The forearm of a tabletop robot needs a smooth skin over its beam, bolts and leads. Two pieces close round it, one from each side; this is one of them, and we use 480 a year. It carries only touches and knocks.

Datum: the beam's middle; x along, y outward, z up. The beam is 30 wide and 40 high. It has holes for 2.2 mm tapping screws in its top at x ±44, y ±7. The end housings' faces stand at x ±90, one 66 wide, the other 94. Their necks, 56 wide, reach in 11. At the narrower end, two lips 53 apart in height reach 2 in from the face; they stand 27 to 33 out on each side. Bolted tails, 44 wide and 40 high, reach in 23.5 mm from that end and 37.5 mm from the other. When the arm is folded, another link's cover lies 33.5 mm below the beam's centre. All sizes are in mm.

I make the two sides alike, so one mould supplies all 480 a year. That makes moulded ABS worthwhile, and it can give a clean skin without finishing.

The piece is 179 mm long at the seam, which ends 0.5 mm short of the plane of each housing's face. The ends lean away from there, so the gap at the faces themselves is about 1.5 to 2.2 mm. Its wall is 1.5 mm. Together the two sides are about 64 mm wide at the ends, near the narrower housing's width, and draw in to 49 mm at the middle, where the tails have ended. The cuffs are 53 mm high at the seam, but their corners are rounded where the lips stand, at least 1.8 mm clear of them, and the leaning edge barely reaches the lips' tips. So the lips don't hold the cover; its screws and ribs do.

Two seats rest on top of the beam, each for one screw, and two ribs hook under it. So two screws hold a side, and no screw shows below.

The ribs and the seats' sides are at most 1 mm thick where they meet the 1.5 mm wall; at 1.7 mm, sink marks would show outside them. Their draft thins them to 0.5 mm near the seam, where they stand only about 4 mm high. The seats' floors are still up to 1.9 mm thick at the wall, because the screws need their grip. So the mould's outer face gets a fine spark-eroded grain to hide the sink they leave, no coarser than Ra 1.6 µm, so that the skin still slips out at 1 degree.

The outside drafts 1 degree from the seam, and the ribs 0.6 degrees. The open ends lean 3 degrees, because there the mould closes on itself. Rib and seat roots have 0.2 mm radii against cracking; 0.4 mm would widen a 1 mm root to 1.8 mm at the wall.

The model, in FreeCAD:

```python
"""Forearm cover."""

import math
import FreeCAD as App
import Part
from FreeCAD import Vector

FOREARM = 245
CLEAR = {2: 2.4, 2.2: 2.6, 3: 3.4, 4: 4.5, 5: 5.5, 6: 6.6}
COUNTERBORE = {2: 4.3, 2.2: 4.6, 3: 6, 4: 7.4, 5: 10}
DRAFT = 1
RIB_DRAFT = 0.6
PLATE_BACK = 35
NECK_END = 46
BEAM_W = 30
BEAM_H = 40
SHELL_H, SHELL_CUFF, SHELL_END_W, SHELL_WAIST, SHELL_R, SHELL_WALL = 26, 12, 31.6, 24.5, 9, 1.5
CUFF_STEP, SHELL_CROWN, SHELL_GAP, SHELL_SEAM = 0.5, 1, 0.5, 0.1
SHELL_SCREW_AT, SHELL_SCREW_Y, SHELL_SCREW_GRIP, SHELL_SEAT, SHELL_RIB = 0.28, 7, 1.6, (7.3, 5), 1.15  # ribs and seats' sides are 1 mm where they meet the wall, against sink marks
SHELL_ROOT_R = 0.2
SHELL_END_LEAN = 3  # the mould shuts on itself across the cover's open ends
ELBOW_R = 30
ELBOW_NECK = 41
FORE_BEAM = FOREARM - NECK_END - ELBOW_NECK
FORE_SHELL = FOREARM - PLATE_BACK - ELBOW_R - 2 * SHELL_GAP
Z = Vector(0, 0, 1)


def drill(solid, spots, into, diameter, depth):
    for spot in spots:
        solid = solid.cut(Part.makeCylinder(diameter / 2, depth, Vector(*spot), into))
    return solid


def counterbore(solid, spots, into, size, depth, grip):
    solid = drill(solid, spots, into, CLEAR[size], depth)
    return drill(solid, spots, into, COUNTERBORE[size], depth - grip)


def corner_arc(before, corner, after, radius):
    """The arc that rounds a corner between two straight lines."""
    u, v = (before - corner).normalize(), (after - corner).normalize()
    half = u.getAngle(v) / 2
    reach = radius / math.tan(half)
    middle = (u + v).normalize() * (radius / math.sin(half) - radius)
    return Part.Arc(corner + u * reach, corner + middle, corner + v * reach)


def middle_of(edge):
    return edge.valueAt((edge.FirstParameter + edge.LastParameter) / 2)


def ridges(solid):
    """A solid's sharp outside edges; those of a core leave inside corners in the moulding."""
    found = []
    for edge in solid.Edges:
        point = middle_of(edge)
        n = [face.normalAt(*face.Surface.parameter(point)) for face in solid.ancestorsOfType(edge, Part.Face)]
        if n[0].dot(n[-1]) < 0.7 and not solid.isInside(point + (n[0] - n[-1]) * 0.05, 1e-6, True):
            found.append(edge)
    return found


def shell_screws(length, z, sides=(1,)):
    return [(s * round(length * SHELL_SCREW_AT), k * SHELL_SCREW_Y, z) for s in (-1, 1) for k in sides]


def cover_section(x, half_width, inset):
    """One side of a link cover: widest along a crease at half height, and drafted from the seam."""
    w, h, fall = half_width - inset, SHELL_H - inset, math.tan(math.radians(DRAFT))
    half = [(y, h - y * fall) for y in (-1, w - SHELL_CROWN)]
    top, shoulder = [Vector(x, y, z) for y, z in half]
    bottom, hip = [Vector(x, y, -z) for y, z in half]
    crease = Vector(x, w, 0)
    upper = corner_arc(top, shoulder, crease, SHELL_R - inset)
    lower = corner_arc(crease, hip, bottom, SHELL_R - inset)
    curves = [
        Part.LineSegment(top, upper.StartPoint),
        upper,
        Part.LineSegment(upper.EndPoint, crease),
        Part.LineSegment(crease, lower.StartPoint),
        lower,
        Part.LineSegment(lower.EndPoint, bottom),
        Part.LineSegment(bottom, top),
    ]
    return Part.Wire([c.toShape() for c in curves])


def cover_form(length, inset, step):
    """A link cover's outer or inner form, drawn in toward the middle between two cuffs."""
    end, flare, lean = length / 2, length / 2 - SHELL_CUFF, PLATE_BACK * math.tan(math.radians(SHELL_END_LEAN))
    sections = [cover_section(flare * k / 3, SHELL_WAIST + (SHELL_END_W - SHELL_WAIST) * (k / 3) ** 2, inset) for k in range(-3, 4)]
    form = Part.makeLoft(sections, True, False, False, 8)
    for s in (-1, 1):
        cuff = [cover_section(s * x, SHELL_END_W, inset - rise) for x, rise in ((flare, 0), (flare + CUFF_STEP, step), (end + 1, step))]
        form = form.fuse(Part.makeLoft(cuff, True, True)).removeSplitter()
    points = [(-end, SHELL_SEAM), (end, SHELL_SEAM), (end - lean, PLATE_BACK), (lean - end, PLATE_BACK)]
    points = [Vector(x, y, -2 * SHELL_H) for x, y in points]
    block = Part.Face(Part.makePolygon(points + points[:1])).extrude(Z * (4 * SHELL_H))
    return form.common(block).Solids[0]


def drafted(profile, depth):
    """A solid from y = SHELL_END_W toward -y; profile gives its (x, z) points, drawn in by a distance."""
    wires = []
    for y, inward in ((SHELL_END_W, 0), (SHELL_END_W - depth, depth * math.tan(math.radians(RIB_DRAFT)))):
        points = [Vector(x, y, z) for x, z in profile(inward)]
        wires.append(Part.makePolygon(points + points[:1]))
    return Part.makeLoft(wires, True, True)


def cover_room(length, beam_length):
    """The hollow of a link cover, round two screw seats that lie on the beam and two ribs that hook under it"""
    seat, top, fall = BEAM_H / 2, SHELL_H + 2, math.tan(math.radians(RIB_DRAFT))
    floor = (seat - (SHELL_END_W - BEAM_W / 2) * fall, seat + SHELL_SCREW_GRIP + (SHELL_END_W - SHELL_SCREW_Y) * fall)
    ribs = []
    for x, _, _ in shell_screws(beam_length, seat):

        def seat_profile(d):
            outer, inner = SHELL_SEAT[0] / 2 - d, SHELL_SEAT[1] / 2 + d
            return [
                (x - outer, floor[0] + d),
                (x + outer, floor[0] + d),
                (x + outer, top - d),
                (x + inner, top - d),
                (x + inner, floor[1] - d),
                (x - inner, floor[1] - d),
                (x - inner, top - d),
                (x - outer, top - d),
            ]

        def rib_profile(d):
            half = SHELL_RIB / 2 - d
            return [(x - half, d - top), (x + half, d - top), (x + half, -seat - d), (x - half, -seat - d)]

        ribs += [drafted(seat_profile, SHELL_END_W - 1), drafted(rib_profile, SHELL_END_W - 1)]
    room = cover_form(length, SHELL_WALL, CUFF_STEP).cut(ribs).Solids[0]
    roots = [e for e in ridges(room) if abs(middle_of(e).x) < length / 2 - 2 * SHELL_CUFF and middle_of(e).y > 2 * SHELL_SEAM]
    return room.makeFillet(SHELL_ROOT_R, roots)


def link_cover(length, beam_length):
    """One side of a link's cover; two close round the beam."""
    cover = cover_form(length, 0, CUFF_STEP).cut(cover_room(length, beam_length))
    return counterbore(cover, shell_screws(beam_length, SHELL_H), -Z, 2.2, SHELL_H - BEAM_H / 2 + 0.5, SHELL_SCREW_GRIP + 2)


def make_forearm_cover():
    return link_cover(FORE_SHELL, FORE_BEAM)


result = make_forearm_cover()
Part.show(result)
```
